- Frames the glass over a small screen on a delivery robot's door, and hides the glass's edge.
- Glass: 293 x 108 mm, corner radius 5, 4 mm thick, cemented on the curved ASA door and following it.
- Datum: y outward from the robot's middle, z from the road. A plane through y = 366, z = 956, tilted 34° outward, lies 7 mm under the middle of the glass.
- The door's surface lies 5 mm outside the curve (y/461)³ + ((z - 720)/300)³ = 1. It is nearly straight along the robot.
- Room on the door: 440 x 170 mm.
- People lean and wipe across it, so no step at the glass.
- Sun and rain all year.
- 10 a year, with a tool that costs little.

A frame cut from flat sheet would stand off the curved door at its edges. This one is formed to the door's curve over a simple plug, then routed to its outline and painted white. ASA stands up to sun, and takes the same cement as the ASA door.

It is 4 mm thick like the glass, so the two lie flush and a hand slides over them. The opening is 294 x 109 mm, which leaves 0.5 mm round the glass. Outside it measures 329 x 144 mm, so the rim is 17.5 mm wide, enough to cement down.

The curve drops away toward the corners, to 6.9 mm below the tilted plane under the glass. An underside cut flat there, 4.5 mm below that plane, would give the frame level feet to lie on while it is routed. But it would leave an open wedge under the long edges near the corners, up to 2.4 mm high and about 6 mm deep. The thin film of cement wouldn't fill it, and rain and dirt would sit there. So the underside follows the door right out to the frame's edge, where the cement closes it, and the frame is routed on the plug that it was formed over.

CAD program (CadQuery, mm):

```python
"""Bezel, where it sits on the robot. Its door is on the -y side, so the brief's outward y is -y here."""

import math
import cadquery as cq

PANEL_WALL = 3
PAD_T = 4
BOND = 0.18
BED = 2
BODY = (
    (-570, 438, 262, 719, 983, 3.15, 3.05),
    (-480, 447, 222, 720, 994, 3.05, 2.6),
    (-380, 453, 207, 720, 1004, 3, 2.5),
    (-260, 457, 204, 720, 1013, 3, 2.5),
    (-130, 460, 204, 720, 1018, 3, 2.5),
    (0, 461, 204, 720, 1020, 3, 2.5),
    (130, 460, 204, 720, 1018, 3, 2.5),
    (260, 457, 204, 720, 1013, 3, 2.5),
    (380, 453, 207, 720, 1004, 3, 2.5),
    (480, 447, 222, 720, 994, 3.05, 2.6),
    (570, 438, 262, 719, 983, 3.15, 3.05),
    (650, 427, 314, 716, 970, 3.3, 3.7),
    (712, 415, 356, 713, 957, 3.5, 4.3),
    (758, 403, 388, 710, 946, 3.7, 4.8),
    (790, 391, 422, 708, 938, 3.9, 5),
    (811, 379, 460, 708, 932, 4, 5.2),
    (823, 366, 500, 708, 925, 4.1, 5.4),
    (827, 353, 534, 707, 917, 4.1, 5.8),  # crest of the rim round the window in the robot's end
    (824, 341, 560, 706, 909, 4, 6.6),
    (816, 332, 576, 704, 902, 3.8, 7.4),
    (809, 328, 582, 703, 899, 3.75, 7.7),
    (803, 325, 586, 702, 897, 3.7, 8),  # floor of that window's recess
)
RING_POINTS = 64
SCREEN_AT, SCREEN_TILT = (0, -366, 956), 34  # the small screen on the door's shoulder
GLASS_W, GLASS_H = 293, 108
BEZEL_RIM, BEZEL_DEPTH = 18, 10  # the outline is cut from this far under the screen's plane, below the door's surface even at the corners
SCREEN_PLANE = cq.Plane(
    origin=SCREEN_AT,
    xDir=(1, 0, 0),
    normal=(0, -math.sin(math.radians(SCREEN_TILT)), math.cos(math.radians(SCREEN_TILT))),
)


def ring(x, half, low, mid, high, n_top, n_low, count=RING_POINTS):
    """Points round one row, from the middle of its underside."""
    points = []
    for k in range(count):
        across, up = math.sin(math.tau * k / count), -math.cos(math.tau * k / count)
        n, reach = (n_top, high - mid) if up >= 0 else (n_low, mid - low)
        r = (abs(across) ** n + abs(up) ** n) ** (-1 / n)
        points.append(cq.Vector(x, half * r * across, mid + reach * r * up))
    return points


def closed_spline(points, joints=(11, 27, 37, 53)):
    """A smooth closed curve through the points of a ring, as two flanks, a roof and a floor."""
    at = lambda k: points[k % len(points)]
    way = lambda k: (at(k + 1) - at(k - 1)) * (2 / 3) - (at(k + 2) - at(k - 2)) * (1 / 12)
    spans = zip(joints, (*joints[1:], joints[0] + len(points)))
    return cq.Wire.assembleEdges(
        [
            cq.Edge.makeSpline(
                [at(k) for k in range(a, b + 1)],
                tangents=[way(a), way(b)],
                parameters=[float(k) for k in range(b - a + 1)],
                scale=False,
            )
            for a, b in spans
        ]
    )


def skin(rows, grow=0):
    """The solid lofted through rows, with its surface moved outward by grow."""
    rings, wires = [ring(*row) for row in rows], []
    for i, points in enumerate(rings):
        moved = []
        for k, point in enumerate(points):
            round_it = (points[(k + 1) % len(points)] - points[k - 1]).normalized()
            before, after = point - rings[max(i - 1, 0)][k], rings[min(i + 1, len(rows) - 1)][k] - point
            if 0 < i < len(rows) - 1:
                along = before * after.Length**2 + after * before.Length**2
            else:
                along = before + after
            normal = round_it.cross(along).normalized()
            if i in (0, len(rows) - 1):  # the end rows stay flat
                step = grow * (i > 0)
                across = cq.Vector(0, normal.y, normal.z)
                moved.append(point + cq.Vector(step, 0, 0) + across * ((grow - step * normal.x) / across.Length**2))
            else:
                moved.append(point + normal * grow)
        wires.append(closed_spline(moved))
    return cq.Solid.makeLoft(wires)


def shell(rows, inner, outer, room):
    """The wall between two offsets of a skin, as far as it lies in room."""
    return room.intersect(cq.Workplane(obj=skin(rows, outer))).cut(cq.Workplane(obj=skin(rows, inner)))


def rounded_block(width, height, radius):
    """A rounded rectangle, extruded outward from under the screen."""
    outline = cq.Sketch().rect(width, height).vertices().fillet(radius).reset()
    return cq.Workplane(SCREEN_PLANE).workplane(offset=-BEZEL_DEPTH).placeSketch(outline).extrude(60)


room = rounded_block(GLASS_W + 2 * BEZEL_RIM, GLASS_H + 2 * BEZEL_RIM, 12).cut(
    rounded_block(GLASS_W + 1, GLASS_H + 1, 5.5)
)

base = BED + PANEL_WALL + BOND

result = shell(BODY, base, base + PAD_T, room)
```
